The main shear member of a drone's wing is yours. It runs straight from x 699, y 406 to x 92, y 1,546 (x forward from the tail, y out from the centre line).

Along that line the wing is 98 mm thick at the root, 62 mm at y 630 and 28 mm at the tip, over 1 mm skins. Carbon caps of 10 × 1.5 mm are glued inside both skins and take the bending. Ribs, 2 mm thick, cross at y 630, 783, 936, 1,052 and 1,300, and are slotted from below to half their height. The root rib's face is at y 404.2 and the tip rib's at y 1,548. Cleats tie it to the ribs at the root and y 630, which carry the wing.

At 3.8 g the shear is 163 N just outboard of y 630, and up to 330 N inboard. Leads cross the spar at y 530. 60 a year.

The caps take the bending, so this piece is a plain shear web. I rout it from 2 mm phenolic laminate in one length of about 1.3 m, with no splice.

Its edges stop 2.75 mm inside the wing's surface, which leaves room for skin, cap and glue. That makes it about 93 mm high at the root and 23 mm at the tip. It butts on the root and tip ribs with 0.1 mm of play, and its ends are cut short for the 28° sweep.

Five slots open upward to meet the ribs' slots, each 3.5 mm wide because the crossing is oblique. At y 630 about 26 mm of height is left, so the mean shear is 330/(26 × 2) = 6 MPa.

A 50 mm long window at y 530 passes the leads. It leaves about 9 mm of web above and below, so it is the weakest place. The mean shear there is 330/(18 × 2) = 9 MPa, and both strips of web bend as well, stiffened by the caps. This is the place to watch in a proof load.

CAD program (CadQuery, mm):

```python
"""Front spar, drawn lying flat: x runs outward along it from the drone's point x 699, y 406; y is the height above the ground, and z the thickness."""

import math
import cadquery as cq

WING_ROWS = [
    (0, 1383, 374, -2, 279, 255, 255, 375, 160, 165, 225, 270, 190),
    (100, 1332, 371, -1, 280, 230, 255, 365, 95, 145, 205, 245, 140),
    (200, 1210, 366, 8, 281, 185, 245, 310, 25, 120, 180, 195, 85),
    (300, 1058, 357, 60, 283, 140, 215, 210, 25, 105, 155, 145, 55),
    (402, 900, 344, 143, 289, 112, 195, 135, 65, 98, 125, 100, 50),
    (500, 790, 334, 162, 293, 100, 148, 110, 65, 86, 92, 72, 46),
    (600, 721, 329, 160, 295, 92, 120, 92, 60, 76, 72, 56, 42),
    (700, 660, 326, 147, 296, 84, 104, 80, 55, 68, 62, 50, 40),
    (800, 599, 323, 123, 297, 76, 93, 72, 50, 62, 56, 46, 38),
    (1057, 444, 314, 46, 302, 60, 72, 57, 42, 50, 48, 42, 38),
    (1320, 286, 303, -34, 311, 46, 54, 44, 33, 42, 46, 42, 40),
    (1580, 129, 292, -113, 320, 32, 32, 28, 22, 36, 46, 46, 44),
]
ROOT_Y = 402  # the wings part from the body here
TIP_Y = 1550
WALL = 1.0
GLUE = 0.15
SEAM = 0.2
ROOM = WALL + GLUE
EDGE_HALF = WALL + 0.1
SKY = 600  # above everything
WEB = 2
FIT = 0.1
WEB_MARGIN = 11
ROOT_WINDOWS = [(365, 50), (485, 50), (790, 110)]
WING_RIBS = [  # y, windows
    (ROOT_Y + SEAM + WEB / 2, ROOT_WINDOWS), (630, [(445, 50), (628, 50)]), (783, [(385, 130), (553, 40)]), (936, [(315, 140)]),
    (1052, [(265, 120)]), (1300, [(150, 90)]), (TIP_Y - WEB / 2, [(38, 30)]),
]
FRONT_SPAR = [(699, 406), (92, 1546)]  # at 23% of the outer wing's chord
SPAR_WIRE_Y = 530
SPAR_Y = (ROOT_Y + SEAM + WEB + FIT, TIP_Y - WEB - FIT)  # from the root rib's face to the tip rib's
STRIPS = {  # share of the way from front to rear spar, side, width, thickness, outer end y
    "upper front cap": (0, 1, 10, 1.5, SPAR_Y[1]), "lower front cap": (0, -1, 10, 1.5, SPAR_Y[1]),
    "upper rear cap": (1, 1, 8, 1, SPAR_Y[1]), "lower rear cap": (1, -1, 8, 1, SPAR_Y[1]),
    "upper front stringer": (1 / 3, 1, 3, 3, 1310), "lower front stringer": (1 / 3, -1, 3, 3, 1056),
    "upper rear stringer": (2 / 3, 1, 3, 3, 1310), "lower rear stringer": (2 / 3, -1, 3, 3, 1056),
}


def _row_bends():
    """Second derivatives of the fair curves that run through the rows, level at the centre line."""
    ys = [row[0] for row in WING_ROWS]
    columns = []
    for values in list(zip(*WING_ROWS))[1:]:
        bends = [0.0] * len(ys)
        for _ in range(40):
            bends[0] = 3 * (values[1] - values[0]) / ys[1] ** 2 - bends[1] / 2
            for k in range(1, len(ys) - 1):
                a, b = ys[k] - ys[k - 1], ys[k + 1] - ys[k]
                kink = (values[k + 1] - values[k]) / b - (values[k] - values[k - 1]) / a
                bends[k] = (6 * kink - a * bends[k - 1] - b * bends[k + 1]) / (2 * (a + b))
        columns.append((values, bends))
    return ys, columns


ROW_YS, ROW_COLUMNS = _row_bends()


def station(y):
    """The wing's row at any y."""
    ys = ROW_YS
    k = min(sum(row_y <= abs(y) for row_y in ys), len(ys) - 1) - 1
    h = ys[k + 1] - ys[k]
    t = (abs(y) - ys[k]) / h
    return [(1 - t) * v[k] + t * v[k + 1] - t * (1 - t) * h * h / 6 * ((2 - t) * m[k] + (1 + t) * m[k + 1]) for v, m in ROW_COLUMNS]


def _outer(u, y, side):
    le_x, le_z, te_x, te_z, *full = station(y)
    s = u * u
    weight = sum(w * math.comb(3, k) * s**k * (1 - s) ** (3 - k) for k, w in enumerate(full[:4] if side > 0 else full[4:]))
    return cq.Vector(le_x + (te_x - le_x) * s, y, le_z + (te_z - le_z) * s + side * (u * (1 - s) * weight + EDGE_HALF * s))


def skin_point(u, y, side, depth=0.0):
    """A point of the upper (side 1) or lower (-1) skin, depth below its face; u runs from 0 at the leading edge to 1 at the trailing edge."""
    point = _outer(u, y, side)
    if not depth:
        return point
    normal = (_outer(u, y + 0.5, side) - _outer(u, y - 0.5, side)).cross(_outer(u + 0.001, y, side) - _outer(u - 0.001, y, side)).normalized() * side
    return point - cq.Vector(normal.x, 0, normal.z) * (depth / (1 - normal.y**2))


def skin_u(x, y, side=1, depth=0.0):
    le_x, _, te_x = station(y)[:3]
    aim = x
    for _ in range(8 if depth else 1):
        u = math.sqrt(max((le_x - aim) / (le_x - te_x), 0))
        aim += x - skin_point(u, y, side, depth).x
    return u


def skin_z(x, y, side=1, depth=0.0):
    return skin_point(skin_u(x, y, side, depth), y, side, depth).z


def spaced(a, b, steps):
    return [a + (b - a) * k / steps for k in range(steps + 1)]


def x_on(line, y):
    (x0, y0), (x1, y1) = line
    return x0 + (x1 - x0) * (y - y0) / (y1 - y0)


def mid_z(x, y):
    return (skin_z(x, y) + skin_z(x, y, -1)) / 2


def spar_place(line):
    """An upright plate: its x runs along the line from its first point, its y is the height."""
    (x0, y0), (x1, y1) = line
    way = cq.Vector(x1 - x0, y1 - y0, 0).normalized()
    return cq.Plane(origin=(x0, y0, 0), xDir=way, normal=way.cross(cq.Vector(0, 0, 1)))


def web_room(place, s, top=ROOM, bottom=ROOM):
    """The lowest and highest z that both faces of a plate may reach."""
    spots = [place.toWorldCoords((s, 0, t)) for t in (-WEB / 2, WEB / 2)]
    return max(skin_z(p.x, p.y, -1, bottom) for p in spots), min(skin_z(p.x, p.y, 1, top) for p in spots)


def window_room(place, s, length, floor=0, ceiling=SKY):
    rooms = [web_room(place, s + k * length / 2) for k in (-1, 0, 1)]
    low, high = max(floor, *(r[0] for r in rooms)), min(ceiling, *(r[1] for r in rooms))
    margin = min(WEB_MARGIN, (high - low) / 4)
    return round(low + margin), round(high - margin)


def web_outline(place, s0, s1, top=ROOM, bottom=ROOM):
    """From skin to skin."""
    stops = [s0 + (s1 - s0) * (1 - math.cos(a)) / 2 for a in spaced(0, math.pi, 36)]
    rooms = [web_room(place, s, top, bottom) for s in stops]
    low = [(s, r[0]) for s, r in zip(stops, rooms)]
    high = [(s, r[1]) for s, r in zip(stops[::-1], rooms[::-1])]
    return cq.Workplane("XY").spline(low).lineTo(*high[0]).spline(high[1:], includeCurrent=True).close()


def window(place, s, length):
    low, high = window_room(place, s, length)
    return (
        cq.Workplane("XY", origin=(s, (low + high) / 2, 0))
        .box(length, high - low, WEB)
        .edges("|Z")
        .fillet(min(14, (high - low) / 2 - 1))
    )


def lap_slots(spots, sweep=0.0):
    """Halves of cross laps, open upward."""
    width = round(WEB / math.cos(sweep) + WEB * math.tan(sweep) + 2 * FIT, 1)
    return (
        cq.Workplane("XY")
        .pushPoints([(s, z + 98) for s, z in spots])
        .slot2D(200, width, 90)
        .extrude(WEB / 2, both=True)
    )


def sweep_of(line):
    return math.atan2(line[0][0] - line[1][0], line[1][1] - line[0][1])


wire_y = SPAR_WIRE_Y

line, depth = FRONT_SPAR, ROOM + STRIPS["upper front cap"][3] + FIT
place, sweep = spar_place(line), sweep_of(line)
corner = WEB / 2 * math.tan(sweep)
along = lambda y: (y - line[0][1]) / math.cos(sweep)

frame = (
    web_outline(place, along(SPAR_Y[0]) + corner, along(SPAR_Y[1]) - corner, depth, depth)
    .extrude(WEB / 2, both=True)
    .cut(lap_slots([(along(y), mid_z(x_on(line, y), y)) for y, _ in WING_RIBS[1:-1]], sweep))
    .cut(window(place, along(wire_y), 50))
)

result = frame
```
